- Post that holds the top plate of a racing quadcopter 25 mm above its deck. There are six in each craft, so 6,000 a year.
- M3 screws enter from both ends: up to 6 mm from below, 5.5 mm from above. They are tightened with thread lock, and the post must be held still meanwhile.
- Room: a transmitter case stands 4.5 mm from the axis of the rear posts.
- The two rear posts also carry a soft antenna mount, pushed on from above. Its lip, 5.1 mm across, sits 7.2 to 8 mm above the lower end and needs room there.
- Two others have a 4.2 mm battery lead tied to them, about 14.5 mm up.
- Load: at worst 30 N of compression, if one post takes the whole payload. Every gram counts.
- Outdoors.

Load is no issue: 30 N on the thinnest drilled section, 13 mm², is about 2 MPa. Weight and threads decide. Aluminium 6061 makes a post of about 1.3 g, where steel would weigh nearly three times as much.

It is turned from bar, tapped at both ends and anodised. The ends are 6 mm across, which leaves 1.5 mm of wall outside the M3 thread, and they are knurled so that pliers or fingers can hold them. The threads run 7 mm deep, past the longest screw.

Between the ends the post narrows to 4.8 mm. The cone down to this waist finishes 7.5 mm up, which makes room for the antenna mount's lip. If the mount works upward, the lip meets the wide upper end. The waist also keeps the battery lead's tie from sliding off. Both ends are alike, so the post cannot be fitted upside down.

The model, in build123d:

```python
"""Short standoff. The knurl on both ends is not drawn."""

from build123d import *

STANDOFF_SHORT = 25
STANDOFF_D, STANDOFF_WAIST, STANDOFF_END, STANDOFF_CONE = 6, 4.8, 6, 1.5
STANDOFF_TAP, STANDOFF_DRILL = 7, 9  # depths
M3_CORE = 2.5


def rounded(corners):
    """A face through corners (x, y, radius)."""
    with BuildSketch() as shape:
        area = sum(a[0] * b[1] - b[0] * a[1] for a, b in zip(corners, corners[1:] + corners[:1]))
        Polygon(*[c[:2] for c in (corners if area > 0 else corners[::-1])], align=None)
        for x, y, r in corners:
            if r:
                fillet(shape.vertices().sort_by_distance((x, y, 0))[0], r)
    return shape.sketch


def half_section(points):
    """The face (radius, z) that is revolved about z."""
    return Plane.XZ * rounded([(*p, 0)[:3] for p in points])


length = STANDOFF_SHORT

r, waist = STANDOFF_D / 2, STANDOFF_WAIST / 2
end = [(0, STANDOFF_DRILL + 0.75), (M3_CORE / 2, STANDOFF_DRILL), (M3_CORE / 2, STANDOFF_TAP), (1.5, STANDOFF_TAP), (1.5, 0.2), (1.7, 0),
       (r - 0.2, 0), (r, 0.2), (r, STANDOFF_END), (waist, STANDOFF_END + STANDOFF_CONE)]
with BuildPart() as post:
    revolve(half_section(end + [(x, length - z) for x, z in reversed(end)]), Axis.Z)

result = post.part
```
